- Closes the left thigh of a crawling toy frog from below, keeps the lower leg on its knee post and carries a one-way wheel.
- Datum: x from hip to knee, y inward, z up from the floor.
- Thigh: an egg-shaped rim at z = 13.3, from x = 11.8 to 49.3, 29.2 mm wide at x = 28. It is open for the lower leg from x = 31 on the -y side, round the knee end, to x = 45 on the +y side. Bosses at x = 19.5 and 43, y = 0, end in spigots 4 mm across and 0.5 mm long, bored for 2.2 mm screws.
- Lower leg: its flat root turns round the boss at x = 43, underside at z = 13.5.
- Wheel: 12 mm across, 8 mm wide, centre (31, 0, 6), on a 2 mm axle along x; it rolls toward -y.
- Pawl: 8 mm wide, on a 2 mm pin along x at y = 8.4, z = 6.6; its spring presses up on a face at z = 11.
- Load: 16 N up at the wheel, and 8 N sideways at the floor in any direction. The lower leg, when shaken, pries at the knee with 0.7 N m.
- Wet. 200,000 a year.

A lid, a bearing face and a wheel fork come out as one ABS moulding. The plate is 2.3 mm thick, so its underside lies at z = 11 for the pawl's spring. Its outline stays 0.5 mm inside the thigh's rim. Shallow recesses drop over both spigots, so the screws take no side load. One screw sits on the knee's axis, where the leg pries; that joint is to be tested.

Two lugs, 1.9 mm thick and 8.4 mm apart, leave the wheel 0.2 mm on each side. Their worst load is 8 N along the axle: 8 × 11 mm on one lug, 14.9 mm wide at its root, gives about 10 MPa. They also take the pawl's pin.

The wheel's top stands 1 mm higher than the plate's underside, so a 9 × 8.4 mm window lets it through. The holes in the lugs are 1.98 mm, a press fit for the pins. They run across the mould's opening, so a side core forms them.

The part in CadQuery (millimetres):

```python
"""Left thigh plate."""

import cadquery as cq

DRAFT = 0.7  # degrees, on the lugs; the holes are parallel
PLAY = 0.2  # running clearance of moulded pieces
PRESS = 0.02  # interference of a pin's plain shank; its rolled knurl stands 0.2 larger and is drawn smooth
SLIDER_Z = 11
CLEAR_D = 2.4
BOSS_D = 4.6
WHEEL_D = 12
WHEEL_W = 8
AXLE_D = 2
AXLE_LENGTH = 12
PAWL_AT = (-8.4, 0.6)
THIGH_WHEEL_AT = 31
LIMB_Z = 13.3
THIGH, DOME_BOSS_AT = 43, 19.5  # from the hip to the knee, and to the front screw
DOME_FROM, DOME_WIDEST, DOME_TO, DOME_R = 11.8, 28, 49.3, 14.6
THIGH_PLATE_T = LIMB_Z - SLIDER_Z  # puts the underside at z = 11, where the pawl's spring presses


def oval(inset):
    """The dome's whole outline, that far inside its skin."""
    front, widest, back = (DOME_FROM + inset, 0), (DOME_WIDEST, DOME_R - inset), (DOME_TO - inset, 0)
    nose = [front, (front[0], 0.6 * widest[1]), (0.4 * DOME_WIDEST + 0.6 * front[0], widest[1]), widest]
    tail = [widest, (0.42 * DOME_WIDEST + 0.58 * back[0], widest[1]), (back[0], 0.54 * widest[1]), back]
    outline = (
        cq.Workplane("XY")
        .bezier(nose)
        .bezier(tail)
        .bezier([(x, -y) for x, y in reversed(tail)])
        .bezier([(x, -y) for x, y in reversed(nose)])
        .wire()
    )
    return cq.Sketch().face(outline.val()).clean()


def wheel_fork(top):
    """Two lugs that hang from a plate and carry the axle and the pawl's pin; in the fork's own frame, before it is turned and mirrored, the wheel rolls toward +x."""
    axle, pawl = (0, WHEEL_D / 2), (PAWL_AT[0], WHEEL_D / 2 + PAWL_AT[1])
    inner, outer = WHEEL_W / 2 + PLAY, AXLE_LENGTH / 2 + 0.1
    lugs = (
        cq.Workplane("YX", origin=(0, 0, top))
        .rarray(inner + outer, 1, 2, 1)
        .rect(outer - inner, 40)
        .extrude(top - 2, taper=DRAFT)
    )
    side = [(3.6, top), (3.2, axle[1] - 3, 2.8), (-2, axle[1] - 3, 3), (pawl[0] - 2.6, pawl[1] - 2.6, 2.2), (pawl[0] - 2.9, top)]
    profile = cq.Workplane("XZ", origin=(0, 10, 0)).polyline([c[:2] for c in side]).close().extrude(20)
    for x, z, radius in (c for c in side if len(c) == 3):
        profile = profile.edges(cq.selectors.NearestToPointSelector((x, 0, z))).fillet(radius)
    pins = (
        cq.Workplane("XZ", origin=(0, 10, 0))
        .pushPoints([axle, pawl])
        .circle((AXLE_D - PRESS) / 2)
        .extrude(20)
    )
    return lugs.intersect(profile).cut(pins)


def wheel_window():
    """The opening in a plate over a wheel."""
    return cq.Workplane("XY", origin=(THIGH_WHEEL_AT, 0, SLIDER_Z - 0.5)).box(
        WHEEL_W + 2 * PLAY, WHEEL_W + 1, 4, centered=(True, True, False)
    )


def make_right_thigh_plate():
    under = LIMB_Z - THIGH_PLATE_T
    fork = wheel_fork(under).rotate((0, 0, 0), (0, 0, 1), 90).translate((THIGH_WHEEL_AT, 0, 0))
    return (
        cq.Workplane("XY", origin=(0, 0, under))
        .placeSketch(oval(0.5))
        .extrude(THIGH_PLATE_T)
        .cut(wheel_window())
        .union(fork)
        .faces(">Z")
        .workplane(origin=(0, 0, LIMB_Z))
        .pushPoints([(THIGH, 0), (DOME_BOSS_AT, 0)])
        .cboreHole(CLEAR_D, BOSS_D - 0.5, 0.5)
    )


piece = make_right_thigh_plate()

result = piece.mirror("XZ")
```
